- Joins a leg of a drone's landing gear to the skid on which it lands. Datum: the point where the two tubes' axes meet.
- Leg: 16 mm tube, its end 10.5 mm from the datum.
- Skid: 16 mm tube that runs through, 1 degree off square to the leg.
- Both have pilot holes for 2.9 mm tapping screws, 6.5 mm long: the skid's at the datum, the leg's 22 mm up. They face outward, square to the plane of the two tubes.
- There are two left and two right corners, and one part should serve all four.
- The ground lies 16 mm below the datum.
- Load: the full drone of 27.4 kg set down on one corner, 269 N.
- A bent skid must be replaceable in the field.
- Mud and stones.
- 1,600 a year.

Landing knocks and stones ask for metal, and 1,600 a year pays for a die. I cast the tee in A380, lying down, with two slides for the skid's bore and one for the leg's.

Cast bores taper, and a tube would rock in them. So I core them small, 14.2 to 15.6 mm, and drill both to 16.1 mm in a jig. The jig also tilts the skid's bore by the 1 degree that the leg's stance needs.

The leg's socket is 20.5 mm deep and stops 10.5 mm from the skid's axis, so the leg pushes on metal and not on the screw. The skid's bore is 21 mm long. Walls are about 2.5 mm, and the body keeps 5 mm off the ground.

The screw holes go through both sides. The same casting therefore fits left and right, with the screws always put in from outside. With two screws out, and one end of the skid bare, it draws free of its tees. A bend doesn't pass their bores, which leave 0.1 mm of play, so bare the straight end and draw the skid out by the bent one. If it is bent at both ends or between the tees, saw it apart between them first, and cut out any bend there.

CAD program (CadQuery, mm):

```python
"""Skid tee."""

import math
import cadquery as cq

ARM_Z = 540
BOND = 0.1
EDGE = 0.5  # lead-in chamfer
PLATE_T = 2
ROOT_H = 40
PLATE_Z = ARM_Z - ROOT_H / 2 - PLATE_T
LEG_D = 16
SKID_Z = 16
LEG_TOP, LEG_FOOT = cq.Vector(55.7, 115, PLATE_Z), cq.Vector(65.5, 300, SKID_Z)
LEG_UP = (LEG_TOP - LEG_FOOT).normalized()
TEE_D, TEE_L, TEE_FLOOR, TEE_REACH, TEE_PORT, TEE_SCREW = 20, 21, 10.5, 31, 12, 22
SKID_TEE_D = 21
TAPPING_CLEAR = 3.2


def tan(degrees):
    return math.tan(math.radians(degrees))


def turned(section):
    """A turned piece from the (diameter, z) of its half section, which starts and ends on the axis."""
    return (
        cq.Workplane("XZ")
        .polyline([(d / 2, z) for d, z in section])
        .close()
        .revolve(360, (0, 0), (0, 1))
    )


LEG_BORE = LEG_D + BOND
SKID_TILT = math.degrees(math.acos(LEG_UP.x))  # in the skid's tee, whose z runs up the leg


def skid_tee_branch():
    return turned([(0, 0), (TEE_PORT - 1, 0), (TEE_PORT, TEE_FLOOR - 1), (0, TEE_FLOOR - 1)])


def leg_bore():
    """The leg's hole, with a chamfered mouth and the drill's point."""
    return turned([
        (0, TEE_FLOOR - LEG_BORE / 2 / tan(59)),
        (LEG_BORE, TEE_FLOOR),
        (LEG_BORE, TEE_REACH - EDGE),
        (LEG_BORE + 2 * EDGE, TEE_REACH),
        (0, TEE_REACH),
    ])


def skid_bore():
    """The skid's hole, square to the skid's way through the tee, with both mouths chamfered."""
    end = TEE_L / 2 + 0.2
    return turned([
        (0, -end),
        (LEG_BORE + 2 * EDGE, -end),
        (LEG_BORE, EDGE - end),
        (LEG_BORE, end - EDGE),
        (LEG_BORE + 2 * EDGE, end),
        (0, end),
    ]).rotate((0, 0, 0), (0, 1, 0), SKID_TILT)


screws = (
    cq.Workplane("XZ")
    .pushPoints([(0, 0), (0, TEE_SCREW)])
    .circle(TAPPING_CLEAR / 2)
    .extrude(TEE_D, both=True)
)

tee = (
    cq.Workplane("XY")
    .cylinder(TEE_L + 1, SKID_TEE_D / 2 + 0.25)
    .rotate((0, 0, 0), (0, 1, 0), 90)
    .union(cq.Workplane("XY").circle(SKID_TEE_D / 2).extrude(TEE_REACH))
    .intersect(cq.Workplane("XY").box(TEE_L, 2 * TEE_D, 3 * TEE_REACH))
    .cut(skid_tee_branch())
    .cut(skid_bore())
    .cut(leg_bore())
    .cut(screws)
)

result = tee
```
